- Lies between a servo drive's power board, with a 310 V bus, and the earthed cast heat sink 12.4 mm from the board's face. Two pairs of leads run along it.
- Datum: the drive's front lower corner; y to the back, z up. The heat sink's flat wall covers y = 80.2 to 154, z = 3 to 182.
- Power module: centred at y = 117, z = 58, on a seat 63 x 35 mm. It must touch the metal.
- Board posts at y = 90 and 146, z = 7 and 178, up to 7.4 mm across.
- Lead grommet: head 9.6 mm in diameter, at y = 149.2, z = 166.
- A converter reaches into a recess 1.5 mm deep, from the wall's front edge to y = 91, z = 124 to 146.
- Must stay put in moving air and heat. 10,000 a year.

The wall is flat and the gap is already wide, so a thin film is enough to keep leads and solder points off the metal. Polycarbonate film, 0.25 mm thick, is cut on a steel-rule die and stuck to the wall with adhesive, which holds it against moving air.

The film covers 73 x 161 mm. It stops at z = 12 and z = 173, so it passes between the upper and lower board posts and needs no holes for them.

Three openings remain. One of 64 x 36 mm goes round the module's seat with half a millimetre to spare, so no film gets under the module and blocks its heat. A 10.5 mm hole, open at the rear edge, clears the grommet's head. At the front edge a notch, 22 mm high, leaves the converter's recess open. The converter reaches into it, so less than 1.5 mm of air is left there, where bare live parts would want about 3 mm. The converter's own case must do the insulating: it has to be of plastic and rated for the bus voltage against earth.

CAD program (CadQuery, mm):

```python
"""Insulating sheet, drawn flat: x here is the drive's y, y here is the drive's z. The face at z = FILM_T is stuck to the heat sink."""

import cadquery as cq

DRIVE_D = 158
DRIVE_H = 185
MODULE_AT = (117, 58)
MODULE_SIZE = (48, 33.8)
MODULE_PITCH = 53
CONVERTER_AT, CONVERTER_ROOM = (85, 134.7), (12, 22, 1.5)  # the gate supply, and its recess in the heat sink
FILM_T = 0.25
WALL_Y = 81
BACK_T = 3.5
FAN_LEAD_AT = (149.2, 166)
FAN_LEAD_HOLE = 8.5


def rounded(x, y, width, height, radius):
    return (
        cq.Workplane("XY")
        .center(x, y)
        .rect(width, height)
        .extrude(FILM_T)
        .edges("|Z")
        .fillet(radius)
    )


y0, y1 = WALL_Y - 0.5, DRIVE_D - BACK_T - 1
outline = rounded((y0 + y1) / 2, DRIVE_H / 2, y1 - y0, DRIVE_H - 24, 3)
module = rounded(*MODULE_AT, MODULE_PITCH + 11, MODULE_SIZE[1] + 2.2, 2)
fan_lead = cq.Workplane("XY").center(*FAN_LEAD_AT).circle(FAN_LEAD_HOLE / 2 + 1).extrude(FILM_T)
converter = rounded(CONVERTER_AT[0] - 2, CONVERTER_AT[1], CONVERTER_ROOM[0] + 4, CONVERTER_ROOM[1], 1)

result = outline.cut(module).cut(fan_lead).cut(converter)
```
